- Source of the force that keeps a breaker pole closed without current. The load is 2,200 N; a quarter more is wanted when hot.
- It lies between two flat iron faces: above, the floor of a steel cup with a 72 mm bore; below, a core with a 66 mm flange.
- The core narrows to a pole face of 49 mm outside and 24 mm inside, where the armature is held.
- On the common axis, a 21 mm spring runs through 22 mm holes in both iron parts. Four M6 screws of non-magnetic stainless steel on a 36 mm circle pass through and clamp the stack.
- A coil round the core closes the latch, and releases it with a reverse pulse. Its flux crosses this part too. The coil's bobbin has a rim of 66.6 mm bore, which reaches up round the core's flange and this part.
- The armature lands on the cup's rim, not on the core.
- Warm, dry indoor air; 25,000 operations.
- 3,600 a year.

Pull grows with the square of flux density, so I want a wide magnet feeding a narrow pole. A ring of 66 mm with a 23 mm bore and four 6.6 mm screw holes has about 2,870 mm². The core's pole face has at most π/4 × (49² − 24²) = 1,430 mm², so the density roughly doubles on the way. I estimate 3,100 N cold across gaps of 0.05 mm, and 2,750 N hot across 0.1 mm. That is just the quarter more that is wanted, with nothing to spare; both are to be tested.

The ring fills the core's flange but stays 3 mm from the cup's wall, so that its flux does not leak straight across. The bore stands 0.5 mm behind the iron's, out of the spring's way.

It is 4 mm thick. To the coil a magnet is like an air gap, and a thicker one would need a stronger pulse.

Neodymium gives this force in so thin a ring, and grade N42SH keeps its magnetism when warm and under the reverse pulse. It is pressed with its holes, sintered, and ground: on both faces to lie flat, and round the outside to clear the bobbin's rim by 0.3 mm. Nickel stops corrosion. It is magnetised in the finished actuator, so it gathers no iron dust during assembly.

The model, in OpenSCAD:

```openscad
// Latch magnet. Magnetised along its axis, it lies between yoke and core; the yoke screws clamp the three.

$fn = 96;

CLEAR_M6 = 6.6;  // clearance hole
LATCH_D = 66;
LATCH_BORE = 23;
LATCH_T = 4;
MAGNET_CIRCLE = 18;
YOKE_SCREWS = [for (a = [45, 135, 225, 315]) MAGNET_CIRCLE * [cos(a), sin(a)]];

module magnet() {
    linear_extrude(LATCH_T)
        difference() {
            circle(d = LATCH_D);
            circle(d = LATCH_BORE);
            for (p = YOKE_SCREWS)
                translate(p) circle(d = CLEAR_M6);
        }
}

magnet();
```
